Belly of a small drone, housing its electronics. Datum: table z = 0, centre of the motors, y forward.
- Above: a 2 mm plate, underside z = 21, M2 holes at (±27.3, 0), (0, −33.4) and, with a press nut, (0, 30.75). Its tail, 13 mm wide, ends at y = −50.1 and needs locating. A canopy stands on it, with a wing over each side screw that reaches x = ±31.9. Camera dampers at (±4.5, 37.3) hang through it, their ties down to z = 19.1.
- Inside: 30 x 30 mm boards turned 45°, on screws reaching down to z = 6.8. They need cooling air.
- Around: 50.8 mm propellers at (±30.75, ±30.75), below z = 13; keep 1 mm clear.
- Below: a guard on the same screw points, meeting at z = 13.6 (sides) and 13 (nose and tail). Rubber pads, 1 mm thick, part the feet from the table.
- Tail: a USB board 10.7 mm wide, underside z = 16.4, socket 8.94 x 3.26 mm. A 5 mm antenna sleeve lies at z = 11.2.
- Motor-wire guides, 7.2 mm wide and 1.6 mm deep, enter under the plate on the diagonals.
- Loads: 20 N from the guard, 50 N down.
- 15,000 a year.

Knocks call for a tough plastic, so this is a PC moulding with 1.1 mm walls. Everything opens upward or downward, and the mould needs no slides.

The propellers shape the tub: four scallops leave a 30.9 mm bay for the boards and 1.5 mm to the blades. Pylons at the sides and a keel at the nose reach out between the ducts to the screw points.

Three bosses take 7 mm brass inserts that accept a screw from each end, so plate and guard share them. At the nose the screw passes straight through.

Two ears at the tail rise 2 mm beside the plate and locate it with 0.25 mm of play. The USB board lies on ledges and is shut in by the plate. Under it a ramp leads the antenna's coax forward.

Notches in the rim admit the motor wires. Four floor slots, 3 x 17 mm, and smaller vents in the scallops let air through. An arched underside leaves four feet.

CAD program (CadQuery, mm):

```python
"""Cage."""

import math
import cadquery as cq

MOTOR = 30.75  # from each centre line to a motor's axis: 87 across the diagonal
WALL = 1.1
DRAFT, PIN_DRAFT, SHUT_OFF = 1, 0.6, 3  # degrees: walls, core pins, and where steel shuts on steel
CORE_R = 0.8
FAR = 80  # past the end of any piece
PAD_T = 1
FLOOR_Z = 3.8
RING_Z, RING_TOP = 7.9, 13
PLATE_Z, PLATE_T = 21, 2
DECK_Z = PLATE_Z + PLATE_T
DUCT_R = 27.7  # the rings are 2.3 clear of a 50.8 propeller
SIDES = (1, -1)
DIAGONALS = (45, 135, 225, 315)
M2_LOOSE = 2.4
INSERT_HOLE = 2.91
LEAD_IN = 0.3
PYLON_X, TAIL_SCREW_Y = 27.3, -33.4
NOSE_SCREW_Y = MOTOR
KEEL_SCREW, NOSE_SCREW = (0, TAIL_SCREW_Y), (0, NOSE_SCREW_Y)
WING_SCREWS = [(side * PYLON_X, 0) for side in SIDES]
CAGE_SCREWS = [*WING_SCREWS, KEEL_SCREW]  # the three places that take an insert
STACK_R = 25.5 / math.sqrt(2)  # 25.5 x 25.5 flight board and video transmitter pattern, turned 45 degrees
GUIDE_FROM = 15.6
GUIDE_FOOT = (1.5, 7.2)  # length and width of a wire guide's inner end, under the plate
GUIDE_H = 1.6
ARM_W = 10  # before the ducts are cut from it
PYLON_SEAT = [(23, 13.2), (25, 13.6), (29.3, 13.6), (34.7, 11.3), (35.7, 12), (35.8, 17.2)]  # where cage and guard meet
RAMP_CHAMFER = 0.6
TUBE_Z = 11.2
TUBE_L = 7
TUBE_BORE, TUBE_END_BORE = 5.3, 4.8  # the taper wedges the 5 mm sleeve of a video antenna
TUB = (23.15, -23.2, 25.8)  # half width, rear and front at the rim
BAY, BAY_R = 30.9, 34  # inside, between the scallops: takes 30 x 30 boards and stays 1.5 clear of the propellers
ARCH, ARCH_SLOPE = (37.8, 38.6), 10  # between the feet
WING_GAP = 0.25  # the seam under the tip of a wing: its screw clamps the plate, also on sheet that is 0.2 under its thickness
PYLON_TOP = [(32.15, DECK_Z - WING_GAP), (30.15, DECK_Z - WING_GAP), (30.15, PLATE_Z)]
PYLON_BOSS_D = 7.6
PYLON_CORES = [(32.3, 4.4, 3.8, 16.6), (31.3, 2.1, 3.2, 19.8)]  # middle, length, width, top
KEEL = [(39.35, RING_TOP), (39, 19), (34.2, 19), (33.8, PLATE_Z)]
BOSS_R = 2.6
NECK_Z = 14.8
GUIDE_SILL = (9.2, PLATE_Z - GUIDE_H - 0.1)  # carries the inner end of a wire guide
GUIDE_NOTCH = (4, 9.2)  # through the wall and along it: takes the guide's foot
REAR_SILL = [GUIDE_SILL, (10.6, GUIDE_SILL[1]), (10.9, 12.8), (17.3, 12.8), (22.3, PLATE_Z)]
FRONT_SILL = [GUIDE_SILL, (13, GUIDE_SILL[1]), (13.4, 16.5), (20, 16.5), (22.3, PLATE_Z)]
FRONT_VENTS, REAR_VENTS = (2.1, (-15, -5, 5, 15)), (3.6, (-11, 0, 11))  # width, and angles about the motor
VENT_DEPTH, VENT_TOP = 1.2, 7.9
FLOOR_VENT, FLOOR_VENT_PITCH, FLOOR_VENTS = (3, 17), 4.6, 4
TAIL_Y = -50.3
TAIL_LOW = [(3, -19.5), (3, -35), (7.6, -45), (7.6, -48.2), (5.65, -50.15)]
TAIL_HIGH = [(5.2, -19.5), (6.4, -35), (7.75, -45), (7.75, -48.3), (5.75, TAIL_Y)]
TAIL_ROOM_LOW = [(2.4, -18), (2.75, -35), (6.5, -45.2), (6.5, -47.75), (5.15, -49.1)]
TAIL_ROOM_HIGH = [(4, -18), (5.25, -35), (6.65, -45.2), (6.65, -47.85), (5.3, -49.2)]
TAIL_FLOOR_Z = 15
PORT = [(3.5, TAIL_FLOOR_Z), (3.65, 17.1), (4.65, 17.5), (4.85, PLATE_Z)]  # takes an 8.94 x 3.26 USB-C shell
EAR = [(4.85, TAIL_Y), (5.75, TAIL_Y), (7.75, -48.3), (7.75, -46.9), (6.75, -46.9), (6.75, -47.85), (4.85, -49.75)]
LEDGE_X, LEDGE_END, BOARD_REST = 4.9, -43, (0.8, -37.1)
COAX_WAY = [(-44, 10.2), (-41.3, 10.2), (-36, 15.3), (-44, 15.3)]
COAX_SLOT_W = 5.2
BOSS_TIE = [(-36.3, TAIL_FLOOR_Z), (-31.4, TAIL_FLOOR_Z), (-31.4, 17), (-34.2, 17)]
BOARD_Z = 16.4
HEIGHT = 44.5


def whole(half):
    """An outline from its right half."""
    return [*half, *[(-x, y) for x, y in reversed(half)]]


def level(z):
    return cq.Workplane("XY", origin=(0, 0, z))


def span(z, half_width, rear, front):
    return level(z).center(0, (rear + front) / 2).rect(2 * half_width, front - rear)


def rounded(length, width, radius):
    return cq.Sketch().rect(length, width).vertices().fillet(radius)


def tail_loft(low_z, low, high):
    """From one outline up to another at the plate."""
    return (
        level(low_z)
        .polyline(whole(low))
        .close()
        .workplane(offset=PLATE_Z - low_z)
        .polyline(whole(high))
        .close()
        .loft(ruled=True)
    )


def ducts(radius):
    """The room round the four propellers: that radius at the top of the rings, widening downward."""
    reach = 14
    start = radius + reach * math.tan(math.radians(DRAFT))
    side = 2 * start + FAR / 2
    pitch = 2 * MOTOR + FAR / 2
    return (
        level(RING_TOP - reach)
        .rarray(pitch, pitch, 2, 2)
        .placeSketch(rounded(side, side, start))
        .extrude(2 * reach, taper=DRAFT)
    )


def antenna_bore():
    return cq.Workplane(
        obj=cq.Solid.makeCone(
            TUBE_BORE / 2, TUBE_END_BORE / 2, TUBE_L + 1, cq.Vector(0, TAIL_Y - 1, TUBE_Z), cq.Vector(0, 1, 0)
        )
    )


def scallops(inset=0.0):
    """The four ducts as they cut the cage, each on a wider arc beside the boards; with an inset, as they cut its room."""
    return (
        level(0)
        .polarArray(BAY / 2 + WALL + BAY_R, DIAGONALS[0], 360, 4)
        .circle(BAY_R + inset + RING_TOP * math.tan(math.radians(DRAFT)))
        .extrude(HEIGHT, taper=DRAFT)
        .intersect(ducts(DUCT_R + inset))
    )


def cage_room():
    """The room for the flight stack, with the hollows of feet, necks, keel and tail."""
    tail = tail_loft(TAIL_FLOOR_Z, TAIL_ROOM_LOW, TAIL_ROOM_HIGH)
    tail = tail.union(cq.Workplane("YZ").polyline(COAX_WAY).close().extrude(COAX_SLOT_W / 2, both=True))
    # The screw's boss, its ties to the walls, and the rests of the USB board
    tail = (
        tail.cut(
            level(TAIL_FLOOR_Z)
            .pushPoints([KEEL_SCREW])
            .circle(BOSS_R + 0.1)
            .extrude(PLATE_Z - TAIL_FLOOR_Z, taper=DRAFT)
        )
        .cut(cq.Workplane("YZ").polyline(BOSS_TIE).close().extrude(ARM_W, both=True))
        .cut(span(RING_TOP, *BOARD_REST, TAIL_SCREW_Y).extrude(BOARD_Z - RING_TOP))
        .cut(
            level(TAIL_FLOOR_Z)
            .pushPoints([(side * (LEDGE_X + ARM_W) / 2, (TAIL_Y + LEDGE_END) / 2) for side in SIDES])
            .rect(ARM_W - LEDGE_X, LEDGE_END - TAIL_Y)
            .extrude(BOARD_Z - TAIL_FLOOR_Z)
        )
    )
    room = span(PLATE_Z, TUB[0] - WALL, TUB[1] + WALL, TUB[2] - WALL).extrude(PAD_T + WALL - PLATE_Z, taper=DRAFT)
    room = room.cut(
        span(0, ARCH[0] / 2 + WALL, -FAR, ARCH[1] / 2 + WALL).extrude(FLOOR_Z + WALL, taper=ARCH_SLOPE)
    )
    for plan, z in (
        ((PYLON_X - BOSS_R, -ARM_W, NOSE_SCREW_Y - BOSS_R), NECK_Z),
        ((ARM_W, NOSE_SCREW_Y + BOSS_R, FAR / 2), RING_TOP + WALL),
    ):
        room = room.union(span(PLATE_Z, *plan).extrude(z - PLATE_Z, taper=DRAFT))
    return room.cut(scallops(WALL)).union(tail)


def cage_windows():
    """Four notches under the plate for the motor wires, and the port in the tail."""
    windows = (
        level(PLATE_Z)
        .polarArray(GUIDE_FROM + GUIDE_FOOT[0] / 2, DIAGONALS[0], 360, 4)
        .rect(*GUIDE_NOTCH)
        .extrude(GUIDE_SILL[1] - PLATE_Z, taper=SHUT_OFF)
    )
    for sill, way in ((REAR_SILL, 1), (FRONT_SILL, -1)):
        windows = windows.union(
            cq.Workplane("XZ", origin=(0, -way * WALL, 0))
            .polyline([(sill[0][0] - 0.4, PLATE_Z), *sill])
            .close()
            .extrude(way * FAR)
            .mirror("YZ", union=True)
        )
    port = cq.Workplane("XZ", origin=(0, TAIL_Y + 2, 0)).polyline(whole(PORT)).close().extrude(FAR / 2)
    return windows.union(port)


# Tub, pylons and keel, scalloped by the four ducts
cage = (
    span(PLATE_Z, *TUB)
    .extrude(PAD_T - PLATE_Z, taper=DRAFT)
    .union(cq.Workplane("XZ").polyline(whole([*PYLON_SEAT, *PYLON_TOP])).close().extrude(ARM_W / 2, both=True))
    .union(
        cq.Workplane("YZ")
        .polyline([(STACK_R, RING_TOP), *KEEL, (STACK_R, PLATE_Z)])
        .close()
        .extrude(ARM_W / 2, both=True)
    )
    .cut(scallops())
)
ramp_x = (PYLON_TOP[0][0] + PYLON_SEAT[-1][0]) / 2
cage = (
    cage.edges()
    .filter(
        lambda e: abs(e.Center().y) > 2 and abs(abs(e.Center().x) - ramp_x) < 0.2 and e.Center().z > NECK_Z
    )
    .chamfer(RAMP_CHAMFER)
)
cage = cage.union(
    level(PLATE_Z)
    .pushPoints(WING_SCREWS)
    .circle(PYLON_BOSS_D / 2)
    .extrude(PYLON_SEAT[1][1] - PLATE_Z, taper=DRAFT)
)

# Feet
cage = cage.cut(level(0).rect(*ARCH).extrude(FLOOR_Z, taper=ARCH_SLOPE))

# Tail holder, with two ears that locate the plate
cage = cage.union(tail_loft(RING_TOP, TAIL_LOW, TAIL_HIGH))
cage = cage.union(level(PLATE_Z).polyline(EAR).close().extrude(PLATE_T).mirror("YZ", union=True))

for hollow in (cage_room(), cage_windows(), antenna_bore()):
    cage = cage.cut(hollow)

for diagonal, (width, angles) in zip(DIAGONALS, (FRONT_VENTS, FRONT_VENTS, REAR_VENTS, REAR_VENTS)):
    cage = cage.cut(
        level(FLOOR_Z - 1)
        .transformed(rotate=(0, 0, diagonal))
        .center(MOTOR * math.sqrt(2), 0)
        .polarArray(DUCT_R + VENT_DEPTH / 2 - 1, 180 + angles[0], angles[-1] - angles[0], len(angles))
        .rect(VENT_DEPTH + 2, width + 0.3)
        .extrude(VENT_TOP - FLOOR_Z + 1, taper=SHUT_OFF)
    )

# Coring of the pylons, from below
for middle, length, width, top in PYLON_CORES:
    cage = cage.cut(
        level(RING_Z)
        .pushPoints([(side * middle, 0) for side in SIDES])
        .placeSketch(rounded(length, width, CORE_R))
        .extrude(top - RING_Z, taper=DRAFT)
    )

# Floor vents, and the seats of the inserts
cage = cage.cut(
    level(FLOOR_Z)
    .rarray(FLOOR_VENT_PITCH, 1, FLOOR_VENTS, 1)
    .slot2D(FLOOR_VENT[1], FLOOR_VENT[0], 90)
    .extrude(WALL)
)
# The holes for the heat-set inserts and the nose screw: each widens from a waist in the middle
for screws, hole, seat in (
    (WING_SCREWS, INSERT_HOLE, PYLON_SEAT[1][1]),
    ([KEEL_SCREW], INSERT_HOLE, RING_TOP),
    ([NOSE_SCREW], M2_LOOSE, RING_TOP),
):
    half = (PLATE_Z - seat) / 2
    for way in SIDES:
        cage = cage.cut(
            level(seat + half + way * half)
            .pushPoints(screws)
            .circle(hole / 2 + half * math.tan(math.radians(PIN_DRAFT)))
            .extrude(-way * half, taper=PIN_DRAFT)
        )
for x, y in CAGE_SCREWS:
    lead_in = cq.Solid.makeCone(
        INSERT_HOLE / 2 - LEAD_IN, INSERT_HOLE / 2 + LEAD_IN, 2 * LEAD_IN, cq.Vector(x, y, PLATE_Z - 2 * LEAD_IN)
    )
    cage = cage.cut(cq.Workplane(obj=lead_in))

result = cage
```
